- Connects a running robot's elbow to its rigid hand.
- Datum: the shoulder of the elbow piece. The hand's shoulder is 155 mm further on.
- Both neighbours enter with hollow spigots, 41.7 mm in diameter and 18 mm long.
- Each spigot takes six radial thread-forming screws of 2.9 mm, evenly spaced: at 9 mm and at 146 mm from the datum. Both rings of screws have the same clocking.
- The elbow drive bends the part with up to 22 N m. The hand carries no load.
- It swings with every stride, so weight matters. Rain and sweat-salted hands reach it.
- Sixty a year.

Both spigots ask for a 42 mm bore, and the shoulders set the length at 155 mm. What remains is wall and material. Drawn 6061 tube of 45 x 1.5 mm needs only sawing and drilling, and resists corrosion under its paint.

The section modulus is π x (45⁴ - 42⁴) / (32 x 45) = 2,160 mm³, so 22 N m gives about 10 MPa away from the holes. Strength would allow less wall, but 1.5 mm gives the screw holes and the tube something in hand for a fall. It weighs only 86 g.

Six 3.4 mm holes at each end, 9 mm from the edge, clear the 2.9 mm screws. Both rings are drilled at one clocking, so the tube can go in either way round.

CAD program (OpenSCAD, mm):

```openscad
// Forearm tube.

$fn = 96;

FOREARM = 215;
CLEAR = 3.4;  // M3 clearance
FOREARM_D = 45;
FOREARM_WALL = 1.5;
FOREARM_START = 60;
TUBE_SCREW = 9;
TUBE_SCREWS = 6;
TUBE_CLOCK = 30;
eps = 0.01;

length = FOREARM - FOREARM_START;

module ring(inside, outside, z0, z1) {
    translate([0, 0, z0])
        linear_extrude(z1 - z0)
            difference() {
                circle(d = outside);
                circle(d = inside);
            }
}

// Blind holes of the given depth, drilled inwards from a diameter.
module radial_holes(place_diameter, count, start, diameter, depth) {
    for (k = [0 : count - 1])
        rotate([0, 0, start + 360 * k / count])
            translate([place_diameter / 2 - depth, 0, 0])
                rotate([0, 90, 0])
                    cylinder(d = diameter, h = depth + eps);
}

difference() {
    ring(FOREARM_D - 2 * FOREARM_WALL, FOREARM_D, 0, length);
    for (z = [TUBE_SCREW, length - TUBE_SCREW])
        translate([0, 0, z])
            radial_holes(FOREARM_D, TUBE_SCREWS, TUBE_CLOCK, CLEAR, 3);
}
```
